Drips that collect in a sunk bottle seat would stand in front of its level sensor and give false readings. Each of two seats in a machine needs a path that leads them to a nearby spill well.

Datum: underside of the seat's floor, at the drain point.
- The wall of the well is vertical and 1.5 mm thick, with its inner face 76 mm in front of the datum. The liquid must enter 28 mm below the datum; the well's floor is at 38 mm.
- A ring heater under the seat leaves a 12 mm wide gap around the drain point.
- A sensor socket of 16 mm diameter stands 23 mm to one side.
- Seat and well are stainless steel, and both joints must be tight.
- Corrosive salt solutions, no pressure.
- 120 a year.

One bent tube joins both places with no fitting to leak. Stainless 304 matches the seat and the well, so it can be welded at both ends and passivated with them.

The tube is 8 mm outside with a 1 mm wall. That leaves 2 mm to the heater on each side and a 6 mm bore, wide enough for drops to fall through instead of bridging. A thinner wall would be hard to weld to the seat.

The tube drops 24 mm to its corner, turns once and runs 78 mm forward, falling the last 4 mm on the way, so it ends 28 mm below the datum and 2 mm inside the well, and drips clear of the wall. The bend radius is 16 mm, twice the diameter, which leaves 9 mm of straight tube under the seat.

The long leg slopes about 3°, which makes the bend 87°. Liquid that stayed in a level leg would lie below the seat, out of the sensor's view, but it is a corrosive salt solution: it can pit the steel, and dry to crystals that narrow the bore. Drops can still cling to the sloping bore, so it is flushed with water whenever the seat is cleaned.

The sloping tube takes up 8.1 mm of height in the well's wall. The well's designer is asked for an 8.2 mm hole, centred 27.9 mm below the datum.

The model, in build123d:

```python
"""Small drain."""

from build123d import *

DOWN = (0, 0, -1)
FRONT = (0, -1, 0)
DECK_Z = 175
WELL_W = 316
WELL_BACK = -23
BOTTLES = {"Large": (314, 18, 136, 264, 118), "Medium": (190, 49, 70, 138, 72), "Small": (112, 53, 56, 100, 50)}
SEAT_DEEP = 26
SEAT_T = 1
BOTTLE_Z = DECK_Z - SEAT_DEEP
DRAIN_D, DRAIN_WALL, DRAIN_R, DRAIN_DROP, DRAIN_IN, DRAIN_ASIDE, DRAIN_SPOUT = 8, 1, 16, 28, 6, 48, 2
DRAIN_BORE = DRAIN_D - 2 * DRAIN_WALL
DRAIN_FALL = 4


def seat_bore(size):
    return BOTTLES[size][2] + 2


def seat_way(size, s):
    """The way from a seat's middle to its level sensor and its drain, on the cabinet's left or right."""
    return Vector(-s, 0, 0) if size == "Small" else Vector(FRONT)


def drain_line(size, s):
    """From the underside of a seat's floor, at the edge, down and through the nearest wall of the well"""
    x, y, *_ = BOTTLES[size]
    top = Vector(s * x, y, BOTTLE_Z - SEAT_T) + seat_way(size, s) * (seat_bore(size) / 2 - DRAIN_IN)
    line = [top, top + Vector(DOWN) * DRAIN_DROP]
    if size == "Medium":
        line.append(line[-1] + Vector(-s * DRAIN_ASIDE, 0, 0))
    x, y, z = line[-1]
    return line + [Vector(s * (WELL_W / 2 - DRAIN_SPOUT), y, z) if size == "Large" else Vector(x, WELL_BACK - DRAIN_SPOUT, z)]


size = "Small"
s = 1

line = drain_line(size, s)
line[1] -= Vector(DOWN) * DRAIN_FALL  # the corner is raised, so that the long leg runs empty
with BuildPart() as drain:
    with BuildLine() as path:
        FilletPolyline(*[p - line[0] for p in line], radius=DRAIN_R)
    with BuildSketch():
        Circle(DRAIN_D / 2)
        Circle(DRAIN_BORE / 2, mode=Mode.SUBTRACT)
    sweep(path=path.wire())

result = drain.part
```
